- The soft outside of the back of a 300 g handheld instrument: the fingers wrap round it, and it takes the knock in a 1 m drop onto concrete.
- Datum: X from the centre line, Y from the foot of the case, Z rearward from the case's parting.
- It covers a hard ABS shell from Y 4.2 to 129.5. The shell is 50 mm wide at Y 37, 58 mm above Y 78, and reaches Z 13.4.
- A raised panel on the shell must stay bare, as it holds battery door, screws and sound holes: Y 6 to 126, 38 mm wide at the bottom and 47.6 mm at the top, face at Z 14.2.
- Neighbours: the front half's rubber at Z 0, a hard cap at Y 129.5.
- Whole case within 75 × 35 mm, shared equally about the parting.
- Damp, dusty rooms; 50,000 a year.

A loose rubber sleeve would creep under the fingers, so this is TPE moulded over the shell, in a grade that bonds to ABS. The skin is nominally 1.6 mm thick and forms one connected ring round the bare panel, so it fills from a single gate.

It ends at Z 15, 0.8 mm above the panel. Laid on its back, the case rests on rubber and the door stays clear. The edge round the panel is bevelled.

Three slanted grooves on each side, 4.6 mm wide and 0.7 mm deep, give the fingers a hold and leave 0.9 mm of rubber. They widen toward the rear, the way the mould opens. Higher up, a pad 28 mm long stands out 1.2 mm on each side.

At the bottom the rubber runs 4.2 mm past the shell as two feet, which take a drop on that end. A small chamfer runs along the joint with the cap.

The model, in CadQuery:

```python
"""Rear grip."""

import math
import cadquery as cq

WALL, SKIN, STEP, DRAFT = 2, 1.6, 0.8, 1.5  # ABS, TPE, step from the bare panel up to the TPE, draft in degrees
BOTTOM = 4.2
SEAM = 129.5
RAMP = (72, 78)  # the case widens between these Y
HEAD_FACE, KEY_FACE = 14.2, 11
DEEP = HEAD_FACE + STEP
BACK_ROWS = [(0, 22.5, DEEP - 3, 4), (4, 26, DEEP, 5.3), (31.5, 28, DEEP, 5.3), (37, 26.7, DEEP, 4.7), (50, 27.1, DEEP, 4.8),
             (61, 27.8, DEEP, 4.8), (RAMP[0], 28.8, DEEP, 4.8), (RAMP[1], 30.7, DEEP, 5.3), (SEAM + 1, 30.7, DEEP, 5.3)]
BACK_PANEL = [(19, 6.2, 1), (20, RAMP[0], 0), (23.8, RAMP[1] + 4, 0), (23.8, 126, 2)]
GROOVE_AT, GROOVE_PITCH, GROOVE_SLANT, GROOVE_DEPTH = (20.2, 44.1), (2, 10.3), 12, 0.7
PAD_Y, PAD_LENGTH, PAD_HEIGHT = 103.5, 28, 1.2
SEAM_EDGE = 0.7  # the grips' chamfer along the seam
HEAD_IN, KEY_IN = HEAD_FACE - STEP - WALL, KEY_FACE - STEP - WALL
LEAN = math.tan(math.radians(DRAFT))


def level(z):
    return cq.Plane.XY((0, 0, z))


def station(y):
    return cq.Plane.XZ((0, y, 0))


def both(half):
    return half + [(-x, y, r) for x, y, r in reversed(half)]


def outline(plane, corners, grow=0):
    """A polygon with rounded corners, grown all round."""
    points = [cq.Vector(x, y) for x, y, _ in corners]
    normals = [(b - a).normalized().cross(cq.Vector(0, 0, 1)) for a, b in zip(points[-1:] + points, points)]
    wire = cq.Workplane(plane)
    for i, (p, m, n, (_, _, r)) in enumerate(zip(points, normals, normals[1:] + normals[:1], corners)):
        miter = (m + n) * (1 / (1 + m.dot(n)))
        if r:
            centre = p - miter * r
            start, middle, end = [centre + d.normalized() * (r + grow) for d in (m, m + n, n)]
        else:
            start = p + miter * grow
        wire = wire.lineTo(start.x, start.y) if i else wire.moveTo(start.x, start.y)
        if r:
            wire = wire.threePointArc(middle, end)
    return wire.close().val()


def loft(wires, ruled=True):
    return cq.Workplane(obj=cq.Solid.makeLoft(wires, ruled))


def stack(corners, *layers):
    """A ruled solid through layers (z, growth) of one outline."""
    return loft([outline(level(z), corners, grow) for z, grow in layers])


def hull(rows, inset=0, ruled=True):
    """Half of the case's body above the parting, with bevelled and blended sides."""
    wires = []
    for y, half, high, bevel in rows:
        w, h, b = half - inset, high - inset, bevel - 0.6 * inset
        wires.append(outline(station(y), both([(w, 0, 0), (w - LEAN * (h - b), h - b, 3), (w - b, h, 3)])))
    return loft(wires, ruled)


def between(part, y0, y1):
    """Cuts both ends with draft."""
    z = 20
    lean = z * LEAN / 2
    keep = (
        cq.Workplane("YZ")
        .polyline([(y0 - lean, -z), (y1 + lean, -z), (y1 - lean, z), (y0 + lean, z)])
        .close()
        .extrude(40, both=True)
    )
    return part.intersect(keep)


def box(width, length, y, r=0, x=0):
    return [(x + u * width / 2, y + v * length / 2, r) for u, v in ((1, -1), (1, 1), (-1, 1), (-1, -1))]


def shell_blank():
    """A shell before it is hollowed: the body under the grip, and the panel that stands up through it."""
    blank = hull(BACK_ROWS[1:], SKIN).union(stack(both(BACK_PANEL), (HEAD_IN, 0.3), (HEAD_FACE, 0.25)))
    return between(blank, BOTTOM, SEAM)


def grip_blank():
    """The outer form of a grip, solid."""
    rows = BACK_ROWS
    _, half, high, bevel = rows[-1]
    seam = [(SEAM - SEAM_EDGE, half, high, bevel), (SEAM + SEAM_EDGE, half - SEAM_EDGE, high - SEAM_EDGE, bevel - 0.6 * SEAM_EDGE)]
    grip = hull(rows[:4]).union(hull(rows[3:7], ruled=False)).union(hull(rows[6:-1] + seam))

    # Finger grooves
    floor = hull(rows[3:7], GROOVE_DEPTH, ruled=False)
    groove = stack(box(14, 4.6, 0, 0.5, 7), (-1, 0), (DEEP + 1, 0.6)).rotate((0, 0, 0), (0, 0, 1), -GROOVE_SLANT)
    for i in range(3):
        cutter = groove.translate((GROOVE_AT[0] + i * GROOVE_PITCH[0], GROOVE_AT[1] + i * GROOVE_PITCH[1], 0)).cut(floor)
        grip = grip.cut(cutter).cut(cutter.mirror("YZ"))

    # Side pads
    for side in (-1, 1):
        pad = box(2 * PAD_HEIGHT + 2, PAD_LENGTH, PAD_Y, 1.5, side * (rows[-1][1] - 1))
        grip = grip.union(stack(pad, (0, 0), (4.5, -0.15), (6, -1.3)))

    # The end between the feet
    end = [
        outline(level(z), [(-half - 2.5, -1, 0), (half + 2.5, -1, 0), (half, y, 0), (-half, y, 0)])
        for z, half, y in ((-1, 16.5, 2.5), (HEAD_FACE - 1.8, 16.8, 2.8), (HEAD_FACE + 2.2, 19.2, 6.3))
    ]
    grip = grip.cut(loft(end))

    # Bevelled opening for the panel
    grip = grip.cut(stack(both(BACK_PANEL), (KEY_IN, -0.2), (HEAD_FACE - 0.2, -0.2), (HEAD_FACE + 1.9, 1.7), (DEEP + 3, 1.8)))
    return between(grip, 0, SEAM)


result = grip_blank().cut(shell_blank())
```
